A stem is needed to join the plate of a vacuum valve to its air piston and to slide 8 mm, five million times. From its foot, which is welded into a 7.9 mm socket 1.2 mm deep in a 316L plate, it passes a 9 mm hole, then a plastic bush of 7.92 mm bore from 30.8 to 36.8 mm, then an O-ring 7.5 x 2 in an 11.4 mm housing up to 39.3 mm. The aluminium piston sits at 41.3 mm; it is 7.5 mm thick with a 5.1 mm bore, and is clamped by a 1 mm washer and an M5 nut with 10 mm of thread, tightened to 2 Nm. Under the washer, a recess in the piston 6.6 mm wide and 1.3 mm deep holds an O-ring 5 x 1, which seals on the stem. A spring's 131 N passes down the stem when the valve is shut, and air at up to 7 bar must not leak along it.

316L welds to the plate without a change of alloy. The stem is turned at both ends, then the shank is ground centreless to 7.85 mm, because an O-ring and a bush run on it. That leaves 0.07 mm of play in the bush and squeezes the ring 11%, enough to seal with little drag.

A shoulder at 41.3 mm seats the piston. Beyond it a 5 mm tail runs 17 mm: plain through the piston, whose O-ring seals on it, then 9.5 mm of M5 thread, of which 8.5 mm is left for the nut above the washer.

Below the shoulder the shank tapers by 0.4 mm a side over 1.3 mm, so it enters the O-ring without cutting it. This narrows the shoulder to 7.05 mm, or 18.6 mm² on the piston. At 2 Nm the clamp force is about 2,000 N, which gives 107 MPa, acceptable on a hard-tempered aluminium piston.

The part in CadQuery (millimetres):

```python
"""Stem."""

import cadquery as cq

RIM_EDGE = 0.2
SEAT_AT = -8.6
PLATE_T = 3.5
STEM_SOCKET = 1.2
STEM_D = 7.85
TAIL_D = 5
TAIL_THREAD = 9.5
STEM_AT, EDGE = SEAT_AT + PLATE_T - STEM_SOCKET, 0.5
LEAD, LEAD_L = 0.4, 1.3  # 17 degree lead-in below the shoulder, for the O-ring 7.5 x 2
PISTON_AT = 35
PISTON_T = 5
HUB_H = 2.5
PISTON_H = PISTON_T + HUB_H
SHANK_L = PISTON_AT - STEM_AT
STEM_L = SHANK_L + PISTON_H + TAIL_THREAD

stem = (
    cq.Workplane("XZ")
    .polyline(
        [
            (0, 0),
            (STEM_D / 2, 0),
            (STEM_D / 2, SHANK_L - LEAD_L),
            (STEM_D / 2 - LEAD, SHANK_L),
            (TAIL_D / 2, SHANK_L),
            (TAIL_D / 2, STEM_L),
            (0, STEM_L),
        ]
    )
    .close()
    .revolve(360, (0, 0), (0, 1))
    .faces("<Z")
    .edges("%CIRCLE")
    .chamfer(RIM_EDGE)
    .faces(">Z")
    .edges("%CIRCLE")
    .chamfer(EDGE)
)

result = stem
```
